Design the lower end fitting of a rubber column that supports a shaking tray; there are four to a machine, so 4,000 a year. It screws into an M8 hole through a 12 mm steel plate, and the 16 mm round rubber is moulded onto it with its lower end 5 mm above the plate; inside the rubber a 10 mm rod starts 6 mm above that end, and 2 mm of clear rubber must remain below the rod as a joint. The column leans 1.8 mm round a circle at up to 2,400 rpm and carries 15 N steadily, with up to 160 N added in alternate directions, and the fitting is tightened from the side of the plate where the column stands.

The fitting must screw down hard, seal a rubber mould and hold the rubber in tension. Turning it from 17 mm hexagon bar gives the spanner faces without milling, and free-cutting steel suits a small turned thread.

The hexagon is 5 mm high, which puts the rubber's end at its height. Its flats lie 8.5 mm from the axis against the rubber's 8 mm, so the mould closes on steel all round.

Above it a 10 mm spigot stands 4 mm into the rubber, which leaves the 2 mm joint below the rod. The rubber is bonded over the whole 16 mm circle, 201 mm², so a net pull of 145 N is 0.7 MPa.

The M8 stud is 11 mm long and stays 1 mm inside the plate. A relief 6.2 mm across and 2.5 mm long under the hexagon lets it seat flat, and a 0.8 mm chamfer starts the thread. A black phosphate coat gives the bonding agent a key.

The model, in CadQuery:

```python
"""Spacer foot."""

import math

import cadquery as cq

RUBBER_GRIP = 4
ROD_D = 10
PLUG_HEX = 17
PLUG_HEX_H = 5
PLUG_STUD = 11
PLUG_RELIEF = (6.2, 2.5)

stud = cq.Workplane("XY").circle(4).extrude(-PLUG_STUD).faces("<Z").edges().chamfer(0.8)
relief = (
    cq.Workplane("XY")
    .circle(PLUG_RELIEF[0] / 2 + 1)
    .circle(PLUG_RELIEF[0] / 2)
    .extrude(-PLUG_RELIEF[1])
)
plug_hex = (
    cq.Workplane("XY")
    .polygon(6, PLUG_HEX / math.cos(math.pi / 6))
    .extrude(PLUG_HEX_H)
)
rod = cq.Workplane("XY").circle(ROD_D / 2).extrude(PLUG_HEX_H + RUBBER_GRIP)

foot = stud.cut(relief).union(plug_hex).union(rod)

result = foot
```
